A syringe holder hangs on the end of this rod, which the user slides and turns in a reamed 10 mm bore, 22.5 mm long, and locks with an M5 screw 10.5 mm inside the bore's mouth. Counting from the holder's face, the mouth can be anywhere from 12.5 to 51.5 mm away. Between them, against the holder, sits a 5 mm steel collar plate with an 8.00 mm hole, fixed to the rod for good, and the holder itself has an 8 mm locating hole 2.5 mm deep. The syringe's axis is 22 mm beyond the face. In a mishap its needle pushes up with 81 N and twists the rod with 1.9 N m. 200 a year are made.

Drawn fully out, the syringe hangs 51.5 + 22 = 73.5 mm from the bore. That bends the rod with 81 × 0.0735 = 6 N m, or 6,000 / 97 mm³ = 62 MPa, which stainless 303 carries easily. It also resists glue and solvent without a coating.

The grip is 9.96 mm in diameter and 62 long. Fully out, 15.5 mm stays in the bore and the lock screw still bears on full metal.

The end is stepped. An 8.04 mm spigot, 5 mm long, is pressed into the collar. At only 100 MPa of contact pressure it would hold 0.15 × 100 × π × 8² × 5 / 2 = 7.5 N m, four times the need. A 7.96 mm pilot, 2 mm long, then centres the holder.

All of it is turned from bar, the grip on a centre, whose small hole stays in the far end. In a 90° cone, 2.5 mm across and so only 1.25 mm deep, a lathe's 60° centre would bear only on its point, which needs 2.17 mm. So the hole is made with a 1.25 mm centre drill: a 60° cone, 2.5 mm across at the mouth, runs into a 1.25 mm hole, 2.7 mm deep in all, and the point stays clear by 0.5 mm.

The model, in FreeCAD:

```python
"""Cross rod. Along z, from the holder's face: the pilot lies above it, the spigot and the grip below."""

import FreeCAD as App
import Part
from FreeCAD import Vector

LEAD_IN = 0.5
PLAY = 0.04  # comes off the grip and the pilot, so that they slide into their holes
CENTRE_HOLE = 2.5  # across the mouth, for the lathe's 60-degree centre
CENTRE_DRILL_D = 1.25  # the centre drill's tip, which makes room for the centre's point
CENTRE_DEPTH = 2.7  # from the rod's end to the floor of the tip's hole
CROSS_D = 10
CROSS_L = 62
COLLAR_T = 5
PILOT_D = 8
PILOT_L = 2
COLLAR_PRESS = 0.04  # the rod's spigot is so much larger than the collar's reamed hole


def disc(d, z0, z1):
    return Part.makeCylinder(d / 2, z1 - z0, Vector(0, 0, z0))


def centre_hole(z):
    cone = Part.makeCone(CENTRE_HOLE / 2, 0, CENTRE_HOLE / 2 * 3**0.5, Vector(0, 0, z))  # 60 degrees
    return cone.fuse(disc(CENTRE_DRILL_D, z, z + CENTRE_DEPTH))


rod = disc(CROSS_D - PLAY, -COLLAR_T - CROSS_L, -COLLAR_T)
rod = rod.fuse(disc(PILOT_D + COLLAR_PRESS, -COLLAR_T, 0))
rod = rod.fuse(disc(PILOT_D - PLAY, 0, PILOT_L)).removeSplitter()
ends = [
    e
    for e in rod.Edges
    if min(abs(e.CenterOfMass.z - z) for z in (-COLLAR_T - CROSS_L, PILOT_L)) < 1e-4
]
rod = rod.makeChamfer(LEAD_IN, ends)
rod = rod.cut(centre_hole(-COLLAR_T - CROSS_L)).removeSplitter()

result = rod
Part.show(result)
```
